Design the driven axle for a 130 mm wheel of a pallet shuttle that works indoors, runs both ways and crosses rail joints. Positions count outward from the outer face of the wall that carries it (mm). Two bearings, 25 x 52 x 15, lie from −46 to −31 and from −1 to 14, with a loose spacer between their inner rings. The wheel hub has a 25 bore with an 8 key from 19 to 43, and is held by an end cap with an M8 screw. Up to two sprocket hubs, also 25 with an 8 key, fill −113.4 to −57.4. The wheel's load is 2.8 kN at 32, and up to 30 N m passes through. There are eight in each shuttle, so 1,600 a year.

The wheel overhangs its outer bearing by 32 − 6.5 = 25.5, so the axle bends with 2.8 kN x 25.5 = 71 N m. At 25 diameter that is 71,400/1,534 = 47 MPa, reversing with every turn. 42CrMo4 leaves plenty for shocks at rail joints and for the notches of keyways and shoulder.

A 32 collar from 14 to 19 separates bearing and wheel. The bearing stack is held between this collar and one circlip at its inner end. The bearing seat is 25.01 for a firm fit, and both hub seats are 24.98, so that wheel and sprockets go on by hand.

The outer end stops at 42.5, 0.5 inside the hub. The cap therefore clamps the wheel against the collar, not against the axle's end. One 50 keyway serves both sprockets. Both bearing seats are turned in one set-up, which keeps them concentric.

The model, in FreeCAD:

```python
"""Axle."""

import FreeCAD as App
import Part
from FreeCAD import Vector

PITCH = {3: 0.5, 4: 0.7, 5: 0.8, 6: 1, 8: 1.25, 10: 1.5, 12: 1, 22: 1}  # ISO metric; fine threads on sensors and switches
LEAD_IN = 0.5  # chamfer on shaft ends, shoulders and bores
TIGHT = 0.01
SLIP = 0.02
KEYS = {10: (8, 5, 3.3), 8: (7, 4, 3.3), 6: (6, 3.5, 2.8)}  # DIN 6885 by width: height, depth in shaft, depth in hub
SHAFT_CLIPS = {25: (1.2, 23.9, 1.3, 3), 17: (1, 16.2, 1.1, 2.3), 12: (1, 11.5, 1.1, 1.8)}  # DIN 471: ring, groove, groove width, ring width
BEARINGS = {6205: (25, 52, 15, 33.6), 6305: (25, 62, 17, 36.6), 6206: (30, 62, 16, 40), 6208: (40, 80, 18, 52.6)}  # ISO 15: bore, outside, width, inner ring's shoulder
LANE_WHEEL = 130
AISLE_WHEEL = 110
WHEEL_HUB = {LANE_WHEEL: (19, 43), AISLE_WHEEL: (38, 62)}
SHAFT_D, COLLAR_D, AXLE_FROM = 25, 32, {LANE_WHEEL: -115, AISLE_WHEEL: -101}
AXLE_KEY, WHEEL_KEY, SHAFT_KEY = (50, -87), 20, 25  # length and middle of the sprockets' key; lengths of the others
CARTRIDGE_TO = 17
SPACER_L = 30
AISLE_CARTRIDGE = (-34, 37)
AXLE_BEARING = {LANE_WHEEL: 6205, AISLE_WHEEL: 6305}  # the lane wheel's outer one takes 2.8 x 70.5/45 = 4.4 of 7.8 kN static
OUTER_SEAT = {LANE_WHEEL: CARTRIDGE_TO - 3, AISLE_WHEEL: AISLE_CARTRIDGE[1] - 2}  # outer face of the outer bearing
INNER_SEAT = {wheel: z - 2 * BEARINGS[AXLE_BEARING[wheel]][2] - SPACER_L for wheel, z in OUTER_SEAT.items()}
YOKE_BORE = 32
UP = Vector(0, 0, 1)


def blind_thread(point, way, size, depth):
    """A tapped hole whose mouth faces `way`; the drill goes three pitches deeper."""
    drill = Part.makeCylinder((size - PITCH[size]) / 2, depth + 3 * PITCH[size], point, -way)
    return drill.fuse(Part.makeCylinder(size / 2, depth, point, -way))


def stepped(start, *steps):
    """(radius, z) along a shaft of (diameter, end) steps, with a lead-in at each outside corner."""
    points = []
    for k, (diameter, end) in enumerate(steps):
        r = diameter / 2
        before, after = (not 0 <= n < len(steps) or diameter - steps[n][0] > 3 * LEAD_IN for n in (k - 1, k + 1))
        points += [(r - LEAD_IN, start), (r, start + LEAD_IN)] if before else [(r, start)]
        points += [(r, end - LEAD_IN), (r - LEAD_IN, end)] if after else [(r, end)]
        start = end
    return points


def half_section(outside, inside=None):
    """The face that is revolved for a turned piece."""
    outline = outside + (inside or [(0, outside[0][1]), (0, outside[-1][1])])[::-1]
    points = [Vector(r, 0, z) for r, z in outline]
    return Part.Face(Part.makePolygon(points + points[:1]))


def key_seat(diameter, length, middle, width=8):
    """A closed keyway on the +x side of a shaft."""
    x, r = diameter / 2 - KEYS[width][1], width / 2
    low, high = middle - length / 2 + r, middle + length / 2 - r
    seat = Part.Wire([
        Part.LineSegment(Vector(x, -r, low), Vector(x, -r, high)).toShape(),
        Part.Arc(Vector(x, -r, high), Vector(x, 0, high + r), Vector(x, r, high)).toShape(),
        Part.LineSegment(Vector(x, r, high), Vector(x, r, low)).toShape(),
        Part.Arc(Vector(x, r, low), Vector(x, 0, low - r), Vector(x, -r, low)).toShape(),
    ])
    return Part.Face(seat).extrude(Vector(width, 0, 0))


def clip_groove(diameter, z):
    """The groove of a DIN 471 circlip, from z up."""
    _, floor, width, _ = SHAFT_CLIPS[diameter]
    section = half_section([(diameter, z), (diameter, z + width)], [(floor / 2, z), (floor / 2, z + width)])
    return section.revolve(Vector(0, 0, 0), UP, 360)


INNER_GROOVE = {wheel: z - SHAFT_CLIPS[SHAFT_D][2] for wheel, z in INNER_SEAT.items()}
AXLE_THREAD = 17
AXLES = {wheel: stepped(AXLE_FROM[wheel], (SHAFT_D - SLIP, INNER_GROOVE[wheel]), (SHAFT_D + TIGHT, OUTER_SEAT[wheel]), (COLLAR_D, hub[0]), (SHAFT_D - SLIP, hub[1] - 0.5))
         for wheel, hub in WHEEL_HUB.items()}
DRIVE_KEYS = {LANE_WHEEL: AXLE_KEY, AISLE_WHEEL: (SHAFT_KEY, AXLE_FROM[AISLE_WHEEL] + YOKE_BORE / 2)}
WHEEL_KEYS = {wheel: (WHEEL_KEY, sum(hub) / 2) for wheel, hub in WHEEL_HUB.items()}
wheel = LANE_WHEEL

shaft = half_section(AXLES[wheel]).revolve(Vector(0, 0, 0), UP, 360)
shaft = shaft.cut(clip_groove(SHAFT_D, INNER_GROOVE[wheel]))
shaft = shaft.cut(key_seat(SHAFT_D, *DRIVE_KEYS[wheel]))
shaft = shaft.cut(key_seat(SHAFT_D, *WHEEL_KEYS[wheel]))
shaft = shaft.cut(blind_thread(Vector(0, 0, AXLES[wheel][-1][1]), UP, 8, AXLE_THREAD))

result = shaft.removeSplitter()
Part.show(result)
```
